Please design the bracket that holds a small gearmotor upright on a robot's flat deck. We need 4,000 a year, one pattern for left and right.

Datum: deck surface, the gearbox's flat inboard face, and the line of its bolts. The gearbox stands outboard of that face, its underside 8.75 mm above the deck. Two M3 bolts cross it at heights 11.25 and 28.75 mm. The deck has M3 holes 6.5 and 14.5 mm outboard, 7.5 mm either side of the bolt line, and its edge is 23.4 mm outboard.

Two things need room at the gearbox face, both centred 20 mm up. A 4 mm stud, 1.8 mm high, sits 9.75 mm behind the bolt line. A strap 11 mm tall starts 7.3 mm ahead of it, flush with the face, and its hook stands 1 mm proud.

The wheel's middle is 36.9 mm outboard and 21 mm behind the bolt line, and may take 20 N upward. The wheel must run parallel to the deck's edge.

An L in 2 mm mild steel, laser-cut, bent once and painted, gives both faces from one blank. The foot runs outward under the gearbox. It is 23.4 mm long, so its toe can be set flush with the deck's edge, which squares the axle.

The upright is 24 mm wide at the root and narrows to 11 mm between 14.5 and 25.5 mm height. That neck passes 2.25 mm from the stud and 1.8 mm from the strap. Above it the head widens again round the upper bolt.

From the middle of the sheet, 20 N has a lever of 37.9 mm, or 758 N mm. Through the lower bolt hole 20.6 mm of width is left, so the stress is 55 MPa, and the wheel's 21 mm behind the bolts adds 2; this steel yields from about 140.

The neck bears more, and sets the sheet's thickness. The bolts carry the 758 N mm as a pair of 43 N forces, so 617 N mm is left at the neck's lower end, 14.25 mm below the upper bolt. On 11 mm of width that is 84 MPa, and the wheel's place behind the bolts adds 8.5: about 93 MPa. A 1.5 mm sheet would bear about 160 MPa there, or 20 over the yield.

The outline is the same either side of the bolt line, so turning the bracket round makes the other hand.

The part in build123d (millimetres):

```python
"""Motor bracket."""

from build123d import *

TYRE_D = 61
AXLE_Z = TYRE_D / 2
DRIVE_X = 40  # a motor's axis
M3 = 3
M3_CLEAR = 3.4
PLATE_T, PLATE_Z = 3, 7.5
DECK_Z = PLATE_Z + PLATE_T
FLANK_X = 54
BOX_HALF = 9.4
MOUNT_PITCH = 17.5
BRACKET_T, BRACKET_R, BRACKET_W = 2, 1.5, 24  # the neck between the bolts needs the 2 mm
BRACKET_X = DRIVE_X - BOX_HALF
UPRIGHT_EDGE = [(BRACKET_W / 2, 11.5), (5.5, 14.5), (5.5, 25.5), (BRACKET_W / 2, 29), (BRACKET_W / 2, 31.3), (6, 31.8),
                (0, 34)]  # half width, height
FOOT_L, FOOT_CHAMFER = FLANK_X - BRACKET_X, 4  # the toe is set flush with the plate's flank, which squares the axle
FOOT_SCREWS = [(x, y) for x in (6.5, 14.5) for y in (-7.5, 7.5)]
FOOT_SPARE_HOLE = (19.5, 0)
UPRIGHT_HOLES = [AXLE_Z - DECK_Z + s * MOUNT_PITCH / 2 for s in (1, -1)]


def mirrored(half):
    """A whole outline from its half on +x."""
    return half + [(-x, y) for x, y in reversed(half) if x]


def outline(points):
    with BuildSketch() as shape:
        with BuildLine():
            Polyline(*points, close=True)
        make_face()
    face = shape.sketch.face()
    return face if face.normal_at().Z > 0 else -face


def foot_edge(start):
    return [(start, -BRACKET_W / 2), (FOOT_L - FOOT_CHAMFER, -BRACKET_W / 2), (FOOT_L, FOOT_CHAMFER - BRACKET_W / 2),
            (FOOT_L, BRACKET_W / 2 - FOOT_CHAMFER), (FOOT_L - FOOT_CHAMFER, BRACKET_W / 2), (start, BRACKET_W / 2)]


knee = BRACKET_R + BRACKET_T
with BuildPart() as bracket:
    with BuildSketch():
        add(outline(foot_edge(BRACKET_R)))
        with Locations(*FOOT_SCREWS):
            Circle(M3_CLEAR / 2, mode=Mode.SUBTRACT)
        with Locations(FOOT_SPARE_HOLE):
            Circle(M3 / 2, mode=Mode.SUBTRACT)
    extrude(amount=BRACKET_T)
    with BuildSketch(Plane.XZ):
        with Locations((BRACKET_R, knee)):
            Circle(knee)
            Circle(BRACKET_R, mode=Mode.SUBTRACT)
            Rectangle(knee, knee, align=Align.MAX, mode=Mode.INTERSECT)
    extrude(amount=BRACKET_W / 2, both=True)
    with BuildSketch(Plane.YZ):
        add(outline(mirrored([(BRACKET_W / 2, knee)] + UPRIGHT_EDGE)))
        with Locations(*[(0, z) for z in UPRIGHT_HOLES]):
            Circle(M3_CLEAR / 2, mode=Mode.SUBTRACT)
    extrude(amount=-BRACKET_T)

result = bracket.part
```
